This is the frame of a small hand-driven height slide on a welding machine. Measure x outward from the face of the collar that carries it, y sideways and z up from the collar's axis.

The collar's flat face reaches from z = -23.5 to 18 and has M5 threads at y = ±11, z = -17. A brass nut, 39 mm wide and 44 mm high, fills x = 6 to 26 and must travel at least 40 mm up and down. Its screw and guide rods are held by two end plates of 60 × 25 mm. Each plate has four M3 screws, at x = 5.5 and 20.5, y = ±25.

Torch and oscillator hang on the nut and load the frame with up to 5 N m about any axis. Spatter falls on it. 300 a year.

The frame is a channel round the nut, the same along its whole length. As an extrusion it needs only sawing, drilling and tapping, where milling would cut away most of a block. 6063 is anodised afterwards.

The length is 92 mm, which gives the 44 mm nut 48 mm of travel. Inside, the channel is 40 mm wide and its back is 5 mm thick, so the nut has 0.5 mm at each side and 1 mm behind. The side walls are 10 mm thick and take the end plates' M3 threads, 9 mm deep. Shallow flutes run along the back and sides.

Two M5 screws go through the back from inside. They are countersunk so that the nut passes over them. They sit only 6.5 mm above the collar's lower edge, so 5 N m pulls on them with 5 / 0.0065 = 770 N together, which two M5 screws hold easily.

The model, in CadQuery:

```python
"""Slide body. Its back lies on the collar at x = 0, and the brief's outward x is -x here."""

import math
import cadquery as cq

PITCH = {3: 0.5, 4: 0.7, 5: 0.8, 6: 1, 8: 1.25, 10: 1.5}
CLEAR = {3: 3.4, 4: 4.5, 5: 5.5, 6: 6.6, 8: 9, 10: 11}
COLLAR_HOLES = [(-11, -17), (11, -17)]
SLIDE_T, SLIDE_W, SLIDE_Z, SLIDE_BACK, SLIDE_WALL = 25, 60, (-54, 38), 5, 10
FLUTE_STEP, FLUTE_W, FLUTE_DEEP = 5, 2, 0.8
SLIDE_SCREWS = [(x, y) for x in (-20.5, -5.5) for y in (-25, 25)]


def tan(degrees):
    return math.tan(math.radians(degrees))


def tapped(m, depth, pitches=3, point=140):
    """A blind thread, drilled some pitches deeper."""
    drill = round(m - PITCH[m], 1)
    drilled = depth + pitches * PITCH[m]
    return (
        cq.Workplane("XZ")
        .polyline([
            (0, 0),
            (m / 2, 0),
            (m / 2, -depth),
            (drill / 2, -depth),
            (drill / 2, -drilled),
            (0, -drilled - drill / 2 / tan(point / 2)),
        ])
        .close()
        .revolve(360, (0, 0, 0), (0, 1, 0))
    )


bottom, top = SLIDE_Z
length = top - bottom

body = (
    cq.Workplane("XY", origin=(0, 0, bottom))
    .polyline([
        (0, -SLIDE_W / 2),
        (0, SLIDE_W / 2),
        (-SLIDE_T, SLIDE_W / 2),
        (-SLIDE_T, SLIDE_W / 2 - SLIDE_WALL),
        (-SLIDE_BACK, SLIDE_W / 2 - SLIDE_WALL),
        (-SLIDE_BACK, SLIDE_WALL - SLIDE_W / 2),
        (-SLIDE_T, SLIDE_WALL - SLIDE_W / 2),
        (-SLIDE_T, -SLIDE_W / 2),
    ])
    .close()
    .extrude(length)
)
body = body.edges("|Z and >>X[-2]").fillet(0.5)
body = body.edges("|Z and (<Y or >Y)").fillet(1)

back_flutes = (
    cq.Workplane("XY", origin=(0, 0, bottom))
    .rarray(1, FLUTE_STEP, 1, 10)
    .rect(2 * FLUTE_DEEP, FLUTE_W)
    .extrude(length)
)
side_flutes = (
    cq.Workplane("XY", origin=(-SLIDE_T / 2, 0, bottom))
    .rarray(FLUTE_STEP, SLIDE_W, 3, 2)
    .rect(FLUTE_W, 2 * FLUTE_DEEP)
    .extrude(length)
)
body = body.cut(back_flutes).cut(side_flutes)

thread = tapped(3, 9)
for x, y in SLIDE_SCREWS:
    body = body.cut(thread.translate((x, y, top)))
    body = body.cut(thread.mirror("XY").translate((x, y, bottom)))

# For ISO 10642 heads
channel_floor = cq.Workplane(cq.Plane(origin=(-SLIDE_BACK, 0, 0), xDir=(0, -1, 0), normal=(-1, 0, 0)))
body = (
    body.copyWorkplane(channel_floor)
    .pushPoints([(-y, z) for y, z in COLLAR_HOLES])
    .cskHole(CLEAR[5], 2.24 * 5, 90)
)

result = body
```
